When the power is off, a fitter shifts the valve by pressing this pin with a 3 mm punch. The pin pushes the solenoid's armature 3.2 mm inward.

It sits in a brass bush. Datum: the bush's inner face, z outward. The bore is 6.0 up to z = 15.4, with a 0.4 lead-in at the inner end, then 3.5 from z = 16 to the outer face at z = 24.7. At rest the armature's flat end is at z = -1.5. The tube round it has a 17 mm bore.

Oil at up to 210 bar stands on the inner side and must not leak past, at rest or while the pin moves. That pressure drives the pin outward with about 590 N, and it must not be able to leave. A stray knock must not shift the valve. Hand force is up to 70 N. Quantity: 60,000 a year.

The pin goes in from the oil side, so pressure can only push its head against the bush. The head is 8 mm across and 1.5 thick, which just fills the space to the armature. On the ring outside the lead-in, 590 N make 42 N/mm².

The stem is 5.94 across and 15 long. Its groove is 3.5 across, from z = 5.5 to 7.6, for an O-ring 3.5 x 1.5 squeezed by 17%. Pressed in by 3.2 mm, the groove reaches z = 2.3, still clear of the lead-in. The groove is also the stem's weakest section. Pressure on the O-ring pulls it with about 390 N, or 41 N/mm².

Against full pressure the pin cannot be pressed by hand. At 210 bar it takes about 630 N: 590 N from the oil and up to 39 N from the valve's return spring. Of the hand's 70 N the spring leaves 31 N, which 11 bar on the 6 mm bore use up even without friction. So the tank line, which sets this pressure, must be relieved to 5 bar or less before the pin is pressed, and the valve's instructions must say so. The oil then adds only 14 N.

Flow through the valve also pushes the spool back, with up to 23 N at 50 l/min and 350 bar. At mid-stroke, where the spring has 34 N, that makes 71 N with the oil's 14 N, too much even without friction. So the flow must be stopped as well until the pin is fully in, and the instructions must say this too. Spring and oil then take 53 N at most, which leaves 17 N for friction.

The tip is 3.3 across and ends 0.5 mm below the bush's face, so a knock does not reach it. Brass C360 bar of the head's own size is turned in one clamping.

The part in build123d (millimetres):

```python
"""Override pin."""

from build123d import *

BREAK = 0.3
HEAD_D = 8
HEAD_T = 1.5
STEM_D = 5.94
STEM_L = 15
STEM_GROOVE = (3.5, 5.5, 7.6)  # diameter, from, to
BUSH_L = 24.7
BUTTON_D = 3.3
BUTTON_SUNK = 0.5
CAN_D = 45
UP = (Align.CENTER, Align.CENTER, Align.MIN)
CUT = Mode.SUBTRACT


def rod(d, start, end, mode=Mode.ADD):
    """A cylinder on the z axis."""
    with Locations((0, 0, start)):
        Cylinder(d / 2, end - start, align=UP, mode=mode)


def revolved(*corners, mode=Mode.ADD):
    """A section of (diameter, z) corners, revolved about the z axis."""
    revolve(Face(Wire.make_polygon([(d / 2, 0, z) for d, z in corners])), Axis.Z, mode=mode)


def groove(d, start, end):
    revolved((d, start), (CAN_D, start), (CAN_D, end), (d, end), mode=CUT)


def rim(part, z):
    """The largest circular edge at that height."""
    return part.edges().filter_by(GeomType.CIRCLE).filter_by_position(Axis.Z, z - 0.01, z + 0.01).sort_by(SortBy.RADIUS)[-1]


with BuildPart() as pin:
    rod(HEAD_D, -HEAD_T, 0)
    rod(STEM_D, 0, STEM_L)
    rod(BUTTON_D, STEM_L, BUSH_L - BUTTON_SUNK)
    chamfer([rim(pin, STEM_L), rim(pin, BUSH_L - BUTTON_SUNK)], BREAK)
    groove(*STEM_GROOVE)

result = pin.part
```
